- Moving end plate in a spring balancer: a rod pulls it against two nested springs.
- Datum: the springs' end plane, z = 0, with the springs on the +z side.
- Outer spring: 242 outside, 192 inside, pressing with 17.5 kN. Inner spring: 176 outside, 140 inside, 9.3 kN. The inner one must be centred here.
- Rod: 40 mm diameter down to a shoulder at z = 0, then 28 mm to z = −12, a relief to −16 and an M24 thread to −51.
- Nut behind the plate: 28.7 high, 36 across flats, to be fully on the thread.
- Housing bore round it: 258 mm, not to be touched.
- Slides 193 mm with the rod, in grease.
- 1,500 a year.

The nut decides the thickness. It must clear the relief at −16 and still fit before the thread ends at −51, so the plate may be 16 to 22 thick. It is 20.

At 246 diameter the plate supports the whole outer spring and stays 6 mm clear of the housing. A collar 138 across and 10 high centres the inner spring with 1 mm of room all round. Its bore opens to 42 to pass the rod, while the 28 mm bore behind centres on the spigot.

Across a diameter the springs bend the plate with about 690 N m. Ignoring the collar, 218 × 20² / 6 = 14,500 mm³ gives 48 MPa on average. It is higher near the bore, so C45 is used rather than mild steel. A sawn slice of bar is turned all over.

The part in OpenSCAD (millimetres):

```openscad
// Spring plate.

$fn = 240;

LEAD_IN = 0.8;

ROD_D = 40;
PLATE_D = 246;
SPIGOT_D = 138;
BORE_D = 28;
SEAT_D = ROD_D + 2;
BOTTOM = -20;
TOP = 10;

// The profiles as (r, z), from the bottom up, with a lead-in at both ends.
PLATE_OUTSIDE = [
    [PLATE_D / 2 - LEAD_IN, BOTTOM],
    [PLATE_D / 2, BOTTOM + LEAD_IN],
    [PLATE_D / 2, 0],
    [SPIGOT_D / 2, 0],
    [SPIGOT_D / 2, TOP - LEAD_IN],
    [SPIGOT_D / 2 - LEAD_IN, TOP]
];
PLATE_INSIDE = [
    [BORE_D / 2 + LEAD_IN, BOTTOM],
    [BORE_D / 2, BOTTOM + LEAD_IN],
    [BORE_D / 2, 0],
    [SEAT_D / 2, 0],
    [SEAT_D / 2, TOP - LEAD_IN],
    [SEAT_D / 2 + LEAD_IN, TOP]
];

function reversed(points) = [for (i = [len(points) - 1 : -1 : 0]) points[i]];

// A solid of revolution about the z axis, between an outside and an inside profile.
module spindle(outside, inside) {
    rotate_extrude()
        polygon(concat(outside, reversed(inside)));
}

spindle(PLATE_OUTSIDE, PLATE_INSIDE);
```
